Two side plates form the top arm of a folding lift that carries a camera head. This is the right one, 200 a year.

Datum: the knee pivot; x runs along the arm, y down.

- Top pivot: x 250. Axles at both ends have 10 mm spigots.
- A gear at the knee and a 70 mm disc at the top lie against the inner face. Each takes four M5 on a 34 mm circle, starting on the x axis. The gear is timed by a 5 mm dowel at x 12, y 12.
- A cross channel takes M5 screws at x 78 and 162.
- The knee end turns inside a guard of 29 mm radius.

Folded, the arm rises 8 degrees from the knee. The edge of the arm below then lies level, 42.7 mm under the knee pivot, and fingers need 25 mm between the edges. At the motor's peak the gear passes 49 N m into this plate.

The finger gap shapes this plate. Folded, its lower edge may hang at most 17.7 mm below the knee pivot, yet the round end needs about 26 mm of radius to hold the gear's screws. So I keep the round end, which turns inside the guard, and cut a waist behind it. The waist lies 17.25 mm below the pivot and at 8 degrees to the arm, so it is level when folded. It runs out into the full edge about 93 mm along.

Towards the top the plate widens to a 38 mm radius, which covers the disc.

If the dowel alone carried the 49 N m, it would see 49 / 0.017 = 2,900 N. On 5 × 8 mm that is 72 MPa, easy for 8 mm of aluminium 6061-T6. The lift carries its own arms, so steel would only add weight.

All screws are countersunk to keep the outside flush. The outline is laser-cut. Spigot and dowel holes are reamed in one jig, since they time the gears.

CAD program (FreeCAD, mm):

```python
"""Right upper link plate."""

import math
import FreeCAD as App
import Part
from FreeCAD import Vector

FOLDED = 8
UPPER_L = 250
GEAR_MODULE = 2.5
GEAR_TEETH = 24
KNEE = GEAR_MODULE * GEAR_TEETH
PLATE_T, LEAD_IN = 8, 0.6
DOWEL = (5, 16)
UPPER_KNEE_R = 26
UPPER_TOP_R = 38
GEAR_CIRCLE = 34
FINGER_GAP, WAIST_R = 25.5, 4  # folded links keep the 25 mm of ISO 13854 between their edges
SPIGOT_D = 10
CHANNEL_SCREW = 42
STRUT_AT = 120
CLEAR = {3: 3.4, 4: 4.5, 5: 5.5, 6: 6.6, 8: 9}
HEADS = {
    "Sunk": {3: (6.72, 1.86, 2), 4: (8.96, 2.48, 2.5), 5: (11.2, 3.1, 3), 6: (13.44, 3.72, 4)},
}


def along(point, angle, length):
    return point + Vector(math.cos(math.radians(angle)), math.sin(math.radians(angle)), 0) * length


def circle_of(count, d, start=45, centre=Vector(0, 0, 0)):
    return [along(centre, start + k * 360 / count, d / 2) for k in range(count)]


def holes(shape, points, d, sink):
    """Holes through the plate; sink is a 90 degree countersink's diameter."""
    depth = (sink - d) / 2
    bores = [Part.makeCylinder(d / 2, PLATE_T, p) for p in points]
    sinks = [Part.makeCone(d / 2, sink / 2, depth, p + Vector(0, 0, PLATE_T - depth)) for p in points]
    return shape.cut(bores).cut(sinks)


def sunk_holes(shape, points, size):
    return holes(shape, points, CLEAR[size], HEADS["Sunk"][size][0])


def pivot_holes(shape, points, d):
    """Reamed through, with a lead-in on both faces."""
    shape = holes(shape, points, d, d + LEAD_IN)
    return shape.cut([Part.makeCone((d + LEAD_IN) / 2, d / 2, LEAD_IN / 2, p) for p in points])


knee, top = Vector(0, 0, 0), Vector(UPPER_L, 0, 0)
taper = math.degrees(math.asin((UPPER_TOP_R - UPPER_KNEE_R) / UPPER_L))

# A waist lies level when the lift is folded.
turn = FOLDED + math.degrees(math.asin(((KNEE - FINGER_GAP) / 2 + WAIST_R) / (UPPER_KNEE_R + WAIST_R)))
neck = along(knee, turn, UPPER_KNEE_R)
centre = along(knee, turn, UPPER_KNEE_R + WAIST_R)
middle = along(centre, (turn + FOLDED) / 2 - 135, WAIST_R)
foot = along(centre, FOLDED - 90, WAIST_R)
depth = UPPER_KNEE_R - foot.dot(along(knee, 90 + taper, 1))
waist_end = along(foot, FOLDED, depth / math.sin(math.radians(FOLDED - taper)))

knee_edge = along(knee, -90 - taper, UPPER_KNEE_R)
top_edge = along(top, -90 - taper, UPPER_TOP_R)
top_waisted_edge = along(top, 90 + taper, UPPER_TOP_R)

# only its lower edge is waisted
profile = Part.Wire([
    Part.Arc(neck, Vector(-UPPER_KNEE_R, 0, 0), knee_edge).toShape(),
    Part.LineSegment(knee_edge, top_edge).toShape(),
    Part.Arc(top_edge, Vector(UPPER_L + UPPER_TOP_R, 0, 0), top_waisted_edge).toShape(),
    Part.LineSegment(top_waisted_edge, waist_end).toShape(),
    Part.LineSegment(waist_end, foot).toShape(),
    Part.Arc(foot, middle, neck).toShape(),
])
plate = Part.Face(profile).extrude(Vector(0, 0, PLATE_T))

plate = pivot_holes(plate, [knee, top], SPIGOT_D)
plate = pivot_holes(plate, [along(knee, 45, GEAR_CIRCLE / 2)], DOWEL[0])
plate = sunk_holes(plate, circle_of(4, GEAR_CIRCLE, 0) + circle_of(4, GEAR_CIRCLE, 0, top), 5)
plate = sunk_holes(plate, [Vector(STRUT_AT + s * CHANNEL_SCREW, 0, 0) for s in (-1, 1)], 5)

result = plate
Part.show(result)
```
